This cover hides the drive wheels and front castors of an indoor guide robot, and is shaped like the front of two feet. Heights are from the floor, other distances from the robot's vertical axis. A rubber safety edge runs round the base with its top at 51 mm; it reaches about 256 mm out at the sides, 277 forward at the toes and 208 between them, and must stay free to move. Steel plates at 141 mm height have M4 threads 135 mm out and 56 forward, and 142 out and 14 forward, on both sides. Rubber pads of 64 mm, also at 141 mm, stand 140 out and 182 forward, to carry a child's foot (300 N). Frame posts rise through the cover up to 115 mm out, and between them a battery that reaches 111 mm forward. The cover must come off forwards past them, and a rear cover meets it at the axis. The body's front shell hangs over the cover and its screws, at 145 mm and down to 132 mm between the toes, and is taken off first. We build 100 robots a year.

A deep, rounded skin at 100 a year suits vacuum forming: 3 mm ABS, routed to its edges and painted.

The top is flat at 144 mm, so its underside lies on both the steel plates and the pads. Over the pad, a foot presses straight through the wall and does not bend the cover.

The lower edge is trimmed at 52 mm, 1 mm above the safety edge, so that the cover never squeezes it. The rear edge stops 0.3 mm short of the axis, which is half of the seam.

The opening for the frame is 248 mm wide, 9 mm clear of the posts on each side, and runs to 122 mm forward, 11 mm clear of the battery. It is open to the rear, so the cover can be lifted off the pads and slid forwards once the front shell is off and four M4 screws are out. Their holes are 4.5 mm, with centres 11 mm or more from the opening's edge. Each toe also has a 4 mm hole low in its front.

CAD program (CadQuery, mm):

```python
"""Base cover front."""

import math
import cadquery as cq

SIDES = (1, -1)  # the robot faces -y; its left side is +x
UP = cq.Vector(0, 0, 1)
CLEAR = {3: 3.4, 4: 4.5, 5: 5.5, 6: 6.6, 8: 9, 10: 11}  # ISO 273 medium
BASE_WALL = 3
BASE_PLAN = ((0, 205, 120), (8, 226, 125), (15, 263, 115), (22, 294, 88), (30, 312, 62), (40, 316, 52), (50, 304, 53), (60, 284, 61), (75, 261, 75), (90, 252, 85),
             (105, 250, 92), (120, 256, 102), (135, 276, 118), (150, 298, 136), (165, 295, 140), (180, 287, 132))  # heels
BASE_WAIST = 35
BASE_TOP = 144
STRIP_Z = 41
STRIP_T = 10
STRIP_GAP = 1
COVER_SEAM = 0.6
COVER_FOOT = STRIP_Z + STRIP_T + STRIP_GAP
BASE_OPENING = (248, 232, -6)  # width, depth, y of the middle
TOE_HOLE, TOE_HOLE_D = (112, 58), 4
COVER_SCREWS = ((135, -56), (142, -14))


def curve(xs, ys):
    """The natural cubic spline through the values ys at xs."""
    steps = [b - a for a, b in zip(xs, xs[1:])]
    rates = [(b - a) / h for a, b, h in zip(ys, ys[1:], steps)]
    lean, bend = [0], [0]
    for i in range(1, len(steps)):
        pivot = 2 * (steps[i - 1] + steps[i]) - steps[i - 1] * lean[-1]
        bend.append((6 * (rates[i] - rates[i - 1]) - steps[i - 1] * bend[-1]) / pivot)
        lean.append(steps[i] / pivot)
    bend.append(0)
    for i in range(len(steps) - 1, 0, -1):
        bend[i] -= lean[i] * bend[i + 1]

    def value(x):
        i = min(max(sum(knot <= x for knot in xs) - 1, 0), len(steps) - 1)
        h, t = steps[i], x - xs[i]
        return ys[i] + t * (rates[i] - h * (2 * bend[i] + bend[i + 1]) / 6) + t * t * bend[i] / 2 + t**3 * (bend[i + 1] - bend[i]) / (6 * h)

    return value


def root(rising, low, high):
    """Where a rising function passes through zero."""
    for _ in range(32):
        middle = (low + high) / 2
        low, high = (middle, high) if rising(middle) < 0 else (low, middle)
    return low


def sin(degrees):
    return math.sin(math.radians(degrees))


def cos(degrees):
    return math.cos(math.radians(degrees))


def polar(radius, turn, z=0):
    """A point so many degrees from the front, toward +x."""
    return cq.Vector(radius * sin(turn), -radius * cos(turn), z)


def outward(point, s, turn):
    return (point(s, turn + 0.2) - point(s, turn - 0.2)).cross(point(s + 0.001, turn) - point(s - 0.001, turn)).normalized()


def lofted(point, inset, count, around):
    """The solid inside a surface, or inside one that lies inset behind it."""
    rings = []
    for i in range(count):
        s = i / (count - 1)
        ring = [point(s, turn) - outward(point, s, turn) * inset for turn in (97.5 + 360 * k / around for k in range(around))]
        if i in (0, count - 1):
            level = sum(p.z for p in ring) / around
            ring = [cq.Vector(p.x, p.y, level) for p in ring]
        edge = cq.Edge.makeSpline(ring, periodic=True, parameters=list(range(around + 1)))
        rings.append(cq.Wire.assembleEdges([edge]))
    return cq.Workplane(obj=cq.Solid.makeLoft(rings))


ALL_ROUND = BASE_PLAN + tuple((360 - turn, *sizes) for turn, *sizes in BASE_PLAN[-2::-1])
plan_radius, plan_shoulder = (curve([-row[0] for row in ALL_ROUND[:0:-1]] + [row[0] for row in ALL_ROUND], [row[k] for row in ALL_ROUND[:0:-1] + ALL_ROUND]) for k in (1, 2))


def plan_point(turn, inset=0, z=0):
    rim = lambda t: polar(plan_radius((t + 180) % 360 - 180), t, z)
    return rim(turn) - (rim(turn + 0.1) - rim(turn - 0.1)).cross(UP).normalized() * inset


def cover_point(s, turn):
    turn = (turn + 180) % 360 - 180
    return polar(plan_radius(turn) - plan_shoulder(turn) * (1 - cos(90 * s)), turn, BASE_WAIST + (BASE_TOP - BASE_WAIST) * sin(90 * s))


def cover_skin(inset=0):
    return lofted(cover_point, inset, 12, 96)


def both(points):
    return [(side * x, y) for side in SIDES for x, y in points]


# The halves part at the robot's axis and slide off the wheels.
cover = (
    cq.Workplane("XY")
    .box(700, 350 - COVER_SEAM / 2, BASE_TOP + 1 - COVER_FOOT, centered=(True, False, False))
    .translate((0, -350, COVER_FOOT))
    .intersect(cover_skin())
    .cut(cover_skin(BASE_WALL))
)

width, depth, middle = BASE_OPENING
cover_opening = (
    cq.Workplane("XY")
    .center(0, middle)
    .rect(width, depth)
    .extrude(BASE_TOP + 1)
    .edges("|Z")
    .fillet(14)
)
cover = cover.cut(cover_opening)

screw_holes = (
    cq.Workplane("XY", origin=(0, 0, BASE_TOP - 10))
    .pushPoints(both(COVER_SCREWS))
    .circle(CLEAR[4] / 2)
    .extrude(11)
)
cover = cover.cut(screw_holes)

toe_turn = root(lambda t: plan_point(t).x - TOE_HOLE[0], 5, 35)
for side in SIDES:
    place = plan_point(side * toe_turn, 0.6, TOE_HOLE[1])
    toe_hole = (
        cq.Workplane("XZ", origin=place.toTuple())
        .workplane(offset=-9)
        .circle(TOE_HOLE_D / 2)
        .extrude(12)
    )
    cover = cover.cut(toe_hole)

result = cover
```
